- Passes torque from the second gear of a servo to its output gear.
- Datum, mm: its pin's axis; Z 0 is the top of the gear it rests on.
- Pin: fixed, 1.5 diameter.
- Driven at 3.5:1 by a 10-tooth acetal pinion: module 0.4, 25°, shift +0.2, 9 away, Z 3.9 to 8.9.
- Drives an acetal gear: 33 teeth, module 0.5, 25°, shift −0.15, 11.5 away, Z 0 to 4.7, tip diameter 17.35. That gear's hub, radius 3.85, rises past Z 9.
- Overhead: a fixed boss, 3.6 diameter, ends at Z 8.25.
- Load: 0.18 N m in a stall, 50 N on the output gear's teeth.
- Greased, about 260 rpm on 6 V, 200,000 a year.

With 50 N on its small teeth, this gear needs a strong plastic. On a 4.7 mm face the 13-tooth pinion's roots see about 50 / (4.7 × 0.5 × 0.40) = 53 MPa, so it is moulded in PA6-GF30, which also differs from the acetal on both sides.

The pinion points down and is 5.0 mm long, so the wheel above clears the output gear by 0.3 mm. The wheel has 35 teeth on a 3.9 mm face. Its 14.64 mm tip diameter passes the output hub with about 0.3 mm to spare.

The overhead boss ends below the wheel's top, so the top is dished. The hub stands 0.8 mm below the rim and leaves 0.15 mm of end play. The dish also thins the wheel for even cooling. Both sets of teeth are slightly thin for backlash, since this is the stronger material in each pair. The bore is 1.53 mm, and lies with all the teeth in one mould half.

CAD program (CadQuery, mm):

```python
"""Third gear. Its pinion points down, into the output gear; the top cover's socket dips into its dish."""

import cadquery as cq
from math import acos, cos, degrees, pi, radians, sin, tan

LEAD_IN = 0.3
INNER_R = 0.35
FACE_GAP = 0.3
PIN_PLAY = 0.03
DECK_Z = 22.7


class Mesh:
    def __init__(self, module, pinion, wheel, pressure_angle, shift, face, thicker):
        self.module = module
        self.pinion = pinion
        self.wheel = wheel
        self.pressure_angle = pressure_angle
        self.shift = shift
        self.face = face
        self.thicker = thicker


MESHES = [
    Mesh(0.3, 10, 50, 20, 0.4, 1, (0, -0.2)),
    Mesh(0.3, 12, 48, 25, 0.2, 2, (0, -0.15)),
    Mesh(0.4, 10, 35, 25, 0.2, 3.9, (0.05, -0.15)),
    Mesh(0.5, 13, 33, 25, 0.15, 4.7, (-0.1, 0.02)),
]
GEAR1_Z = DECK_Z + 0.5
GEAR2_Z = GEAR1_Z + MESHES[0].face + FACE_GAP
GEAR3_Z = GEAR2_Z + MESHES[1].face + FACE_GAP
GEARS_TOP = GEAR3_Z + MESHES[3].face + FACE_GAP + MESHES[2].face
DISH_HUB, DISH_RIM, DISH_DEPTH, HUB_SUNK = 4.6, 10.2, 1.8, 0.8  # gear 3
PIN_D = 1.5
GEAR_BORE = PIN_D + PIN_PLAY


def polar(r, angle):
    return r * cos(radians(angle)), r * sin(radians(angle))


def turned(*outline):
    """A round body about Z from (diameter, z) points, closed along the axis."""
    points = [(0, outline[0][1]), *((d / 2, z) for d, z in outline), (0, outline[-1][1])]
    return cq.Workplane("XZ").polyline(points).close().revolve(360, (0, 0), (0, 1))


def drafted(d, z, height, angle):
    """A disc extruded up (or down, if height is negative), drawing in by the draft angle."""
    return turned((d, z), (d - 2 * abs(height) * tan(radians(angle)), z + height))


def bore(d, mouth, floor):
    """A hole along Z with a lead-in chamfer at its mouth."""
    way = 1 if floor > mouth else -1
    return turned((d + 2 * LEAD_IN, mouth), (d, mouth + way * LEAD_IN), (d, floor))


def tip_diameter(module, teeth, shift):
    return module * (teeth + 2 + 2 * shift)


def gear_outline(mesh, teeth, shift, thicker, z):
    """Involute spur teeth with round roots; a tooth points along +X."""
    module, alpha = mesh.module, radians(mesh.pressure_angle)
    base = module * teeth / 2 * cos(alpha)
    tip = tip_diameter(module, teeth, shift) / 2
    root = tip - 2.25 * module
    foot = root + 0.25 * module
    start = max(foot, base)
    middle = (start + tip) / 2
    involute = lambda a: tan(a) - a
    half = lambda r: degrees((pi / 2 + 2 * shift * tan(alpha) + thicker) / teeth + involute(alpha) - involute(acos(base / r)))
    pitch = 360 / teeth
    outline = cq.Workplane("XY", origin=(0, 0, z)).moveTo(*polar(foot, -half(start)))
    for k in range(teeth):
        a = k * pitch
        if start > foot:
            outline = outline.lineTo(*polar(start, a - half(start)))
        outline = (
            outline.threePointArc(polar(middle, a - half(middle)), polar(tip, a - half(tip)))
            .threePointArc(polar(tip, a), polar(tip, a + half(tip)))
            .threePointArc(polar(middle, a + half(middle)), polar(start, a + half(start)))
        )
        if start > foot:
            outline = outline.lineTo(*polar(foot, a + half(start)))
        outline = outline.threePointArc(polar(root, a + pitch / 2), polar(foot, a + pitch - half(start)))
    return outline.close()


def wheel(stage, z):
    mesh = MESHES[stage]
    return gear_outline(mesh, mesh.wheel, -mesh.shift, mesh.thicker[1], z)


def pinion(stage, z):
    mesh = MESHES[stage]
    return gear_outline(mesh, mesh.pinion, mesh.shift, mesh.thicker[0], z)


face, top = MESHES[2].face, GEARS_TOP - GEAR3_Z
dish = drafted(DISH_RIM, top, -DISH_DEPTH, 10).faces("<Z").edges().fillet(INNER_R)
hub = drafted(DISH_HUB, top - DISH_DEPTH, DISH_DEPTH - HUB_SUNK, 10)

result = (
    pinion(3, 0)
    .extrude(top - face)
    .union(wheel(2, top - face).extrude(face))
    .cut(dish)
    .union(hub)
    .cut(bore(GEAR_BORE, 0, top))
)
```
